This part takes a servo's torque to a small belt pulley at a robot's shoulder. All distances run from the servo disc's outer face.

- Disc: 19.2 mm diameter, four M3 threads on a 14 mm circle. Its centre screw's head is 5.6 mm wide and stands 2.4 mm proud.
- Cheek wall round the disc: from 2.6 mm behind the face to 2.2 mm ahead of it, with a 22 mm hole.
- Pulley: bore 8 mm, hub 16 mm, from 10.4 to 26.4 mm. Two M3 set screws, 90° apart, sit at 22.8 mm.
- Far bearing: bore 8 mm, from 28.1 to 33.1 mm. It sits in a second cheek.

Pulley and second cheek must slide on from the far end, and the cheek must come off again for service. At the peak torque of 2.9 N m the belt pulls sideways with 460 N, at 15.5 mm.

The belt pull sets the strength. Between disc and bearing it bends the shaft with 460 × 15.5 × 15.1 / 30.6 = 3,520 N mm, which is 70 MPa on an 8 mm section. 7075 takes that easily and weighs a third of steel. The shaft is turned, then milled.

A collar 1.3 mm deep, bored 19.23 mm, centres the 21.2 mm flange on the disc's rim, and the flange passes through the 22 mm hole. A 6.2 mm recess clears the centre screw.

The 16 mm boss ends at 10.4 mm and stops the pulley in line with the belt. Four 8 mm scallops along it let M3 cap screws and their key reach the flange.

From there to the end the shaft is 7.99 mm, a slip fit, so pulley and bearing slide on and off. Two flats, 0.5 mm deep, take the set screws and keep their burrs below the surface.

The model, in CadQuery:

```python
"""Drive shaft."""

import cadquery as cq

PLATE = 4.76
SHEET = 1.52
SHIM_T = SHEET
CLEAR_M3 = 3.2
ARM_X = 15.3
SERVO_FACE = 16
DISC_D = 19.2
DISC_FACE = 18.6
DISC_CIRCLE = 7
DISC_HOLES = [(DISC_CIRCLE, 0), (0, DISC_CIRCLE), (-DISC_CIRCLE, 0), (0, -DISC_CIRCLE)]
PILOT_D, PILOT_H, COLLAR_D = DISC_D + 0.03, 1.3, 21.2  # a collar that centres a piece on the disc's rim
CHEEK_IN = 13.5
CHEEK_OUT = CHEEK_IN + PLATE
ARM_FACE = ARM_X - DISC_FACE - SHIM_T
FLANGE_T = 1
TEETH_X = ARM_FACE + FLANGE_T
SMALL_FLANGE = 1.4
SMALL_X = TEETH_X - SMALL_FLANGE
SET_SCREW_Z, SET_SCREW_ANGLES = 12.4, (0, -90)
SHAFT_X = -CHEEK_OUT + DISC_FACE - SERVO_FACE
SHAFT_L, SHAFT_D, SHAFT_FLANGE, SHAFT_BOSS_D = 36, 8, 2.5, 16
SHAFT_FIT = SHAFT_D - 0.01  # g6: the second cheek slides on and off with its bearing
SHAFT_BOSS_L = SMALL_X - SHAFT_X
SCALLOP_D, SCALLOP_AT = 8, 8.15
SHAFT_RECESS_D, SHAFT_RECESS = 6.2, 2.7
FLAT_W, FLAT_DEPTH = 5, 0.5


def section(profile):
    """A turned piece's half section, (radius, z), standing in the XZ plane."""
    return cq.Workplane("XZ").polyline(profile).close()


PILOT = [(PILOT_D / 2, 0), (PILOT_D / 2, -PILOT_H)]
SHAFT_OUTSIDE = [(COLLAR_D / 2, -PILOT_H), (COLLAR_D / 2, SHAFT_FLANGE), (SHAFT_BOSS_D / 2, SHAFT_FLANGE), (SHAFT_BOSS_D / 2, SHAFT_BOSS_L), (SHAFT_FIT / 2, SHAFT_BOSS_L),
                 (SHAFT_FIT / 2, SHAFT_L - 0.5), (SHAFT_FIT / 2 - 0.5, SHAFT_L)]
FLAT_Z, FLAT_ANGLE = SHAFT_BOSS_L + SET_SCREW_Z, 135

shaft = section(
    [(0, SHAFT_RECESS), (SHAFT_RECESS_D / 2, SHAFT_RECESS), (SHAFT_RECESS_D / 2, 0), *PILOT, *SHAFT_OUTSIDE, (0, SHAFT_L)]
).revolve(360, (0, 0, 0), (0, 1, 0))

scallops = (
    cq.Workplane("XY")
    .workplane(offset=SHAFT_FLANGE)
    .polarArray(SCALLOP_AT, 0, 360, 4)
    .circle(SCALLOP_D / 2)
    .extrude(SHAFT_BOSS_L - SHAFT_FLANGE)
)
holes = cq.Workplane("XY").pushPoints(DISC_HOLES).circle(CLEAR_M3 / 2).extrude(SHAFT_FLANGE)
shaft = shaft.cut(scallops).cut(holes)

flat = cq.Workplane("XY").box(2 * FLAT_DEPTH, SHAFT_D, FLAT_W).translate((SHAFT_D / 2, 0, FLAT_Z))
for a in SET_SCREW_ANGLES:  # flats for the set screws
    shaft = shaft.cut(flat.rotate((0, 0, 0), (0, 0, 1), FLAT_ANGLE + a))

result = shaft
```
